This cap closes one end of the clear tube round an underwater camera. It carries the camera's tilt drive inside and a bracket outside.

Datum: the outer face, on the tube's axis; x points ahead, z into the tube.

- The clear tube is 90 mm outside, with a 74 mm bore. Its end face stands at z = 10, and its mouth has a short lead-in for an O-ring of 2.62 mm cord.
- A bracket plate lies on the outer face. Two M4 screws pass through it on a 26 mm radius, square to x, and reach 6 mm into the cap.
- A connector with a 7/16-20 UNF thread, 12 mm long, and a face O-ring screws in at x = -18 from outside.
- Three M3 posts carry the drive. They stand at z = 13, on a 26 mm radius at 0, 120 and 240 degrees.
- Leads need room round the posts' feet.
- The drive's motor hangs between the posts at y = -25.5. Its can ends at z = 19 and reaches 30.7 mm from the axis; its terminals end at z = 16.
- 3 MPa outside, dry inside; salt water; 60 a year.

No screw hole may leak, so the two bracket threads and the three post threads are all blind; only the connector's port goes through, and its own O-ring seals that. The cap is turned from 6061 and black anodised.

The floor is 13 mm thick. Taken as a 74 mm plate resting on its rim, it carries about 1.24 × 3 × (37 / 13)² = 30 MPa in the middle. The port may double that beside its edge, which 6061-T6 still bears easily.

The thickness also serves the threads. The M4 holes go in about 10 mm from outside and the M3 holes about 9 mm from inside, at other angles, so they don't meet.

A 73.94 mm spigot reaches 14 mm into the tube. Its groove lies 7 mm in and squeezes the cord by a fifth. Behind the floor a 64 mm pocket leaves room for leads, 1.3 mm beside the motor and about 3 mm of metal under the groove. The outer rim has a 5 mm chamfer.

CAD program (build123d, mm):

```python
"""Camera drive cap."""

import functools
from build123d import *

PORT_THREAD = 11.11  # 7/16-20 UNF bulkhead port
PITCH = {1.6: 0.35, 2: 0.4, 3: 0.5, 4: 0.7, 5: 0.8, 6: 1, 8: 1.25, 10: 1.5, 12: 1, PORT_THREAD: 1.27}
TAP_DRILL = {2: 1.6, 3: 2.5, 4: 3.3, 5: 4.2, 6: 5, 8: 6.8, PORT_THREAD: 9.9}
EDGE = 0.5  # lead-in chamfer
SEAL_PLAY = 0.06  # H8/f7, taken off the spigot
SQUEEZE, GROOVE_WIDE = 0.2, 1.28  # of the cord
CORD = 2.62
GLASS_D = 90
GLASS_BORE = 74
END_T, END_L, END_FLOOR, END_POCKET, END_SEAL_Z = 10, 24, 13, 64, 17  # shoulder, whole length, floor, pocket's diameter, middle of the groove
END_SCREW_R, END_SCREW_TAP, END_PORT_X = 26, 7.5, -18
TILT_POST_R = 26
TILT_POSTS = 3
POST_TAP = 7


def half_section(*corners):
    """The half section of a turned piece through corners (diameter, z) or (diameter, z, chamfer)."""
    with BuildSketch() as sketch:
        Polygon(*[(c[0] / 2, c[1]) for c in corners], align=None)
        for d, z, size in (c for c in corners if len(c) > 2):
            chamfer(sketch.vertices().sort_by_distance((d / 2, z, 0))[0], size)
    return Plane.XZ * sketch.sketch


def groove_d(bore, cord):
    return round(bore - 2 * cord * (1 - SQUEEZE), 1)


def groove_w(cord):
    return round(cord * GROOVE_WIDE, 1)


def seal_groove(bore, z, cord):
    """Corners of an O-ring groove in a spigot, with z rising."""
    low, high = z - groove_w(cord) / 2, z + groove_w(cord) / 2
    return (bore - SEAL_PLAY, low), (groove_d(bore, cord), low), (groove_d(bore, cord), high), (bore - SEAL_PLAY, high)


def drill_depth(d, depth):
    """How deep the tap drill's full diameter goes under a thread of that depth."""
    return depth + 2 * PITCH[d]


@functools.cache
def tapped(d, depth):
    """A blind tapped hole, down from z = 0, with its run-out and drill point."""
    core, floor = TAP_DRILL[d], drill_depth(d, depth)
    with BuildPart() as hole:
        revolve(half_section((0, 0), (d, 0), (d, -depth), (core, -depth), (core, -floor), (0, -floor - 0.3 * core)), Axis.Z)
    return hole.part


def ring(radius, z, count, start=0):
    return [Rot(0, 0, start + k * 360 / count) * Pos(radius, 0, z) for k in range(count)]


FLIP = Rot(180, 0, 0)


def camera_end(*middle):
    spigot = GLASS_BORE - SEAL_PLAY
    with BuildPart() as cap:
        revolve(half_section(
            (0, 0), (GLASS_D, 0, 5), (GLASS_D, END_T, EDGE), (spigot, END_T), *seal_groove(GLASS_BORE, END_SEAL_Z, CORD),
            (spigot, END_L, 1), (END_POCKET, END_L, EDGE), (END_POCKET, END_FLOOR), *middle), Axis.Z)
        with Locations(*[place * FLIP for place in ring(END_SCREW_R, 0, 2, 90)]):
            add(tapped(4, END_SCREW_TAP), mode=Mode.SUBTRACT)
    return cap.part


with BuildPart() as cap:
    add(camera_end((0, END_FLOOR)))
    with Locations((END_PORT_X, 0)):
        Hole(PORT_THREAD / 2)
    with Locations(*ring(TILT_POST_R, END_FLOOR, TILT_POSTS)):
        add(tapped(3, POST_TAP), mode=Mode.SUBTRACT)

result = cap.part
```
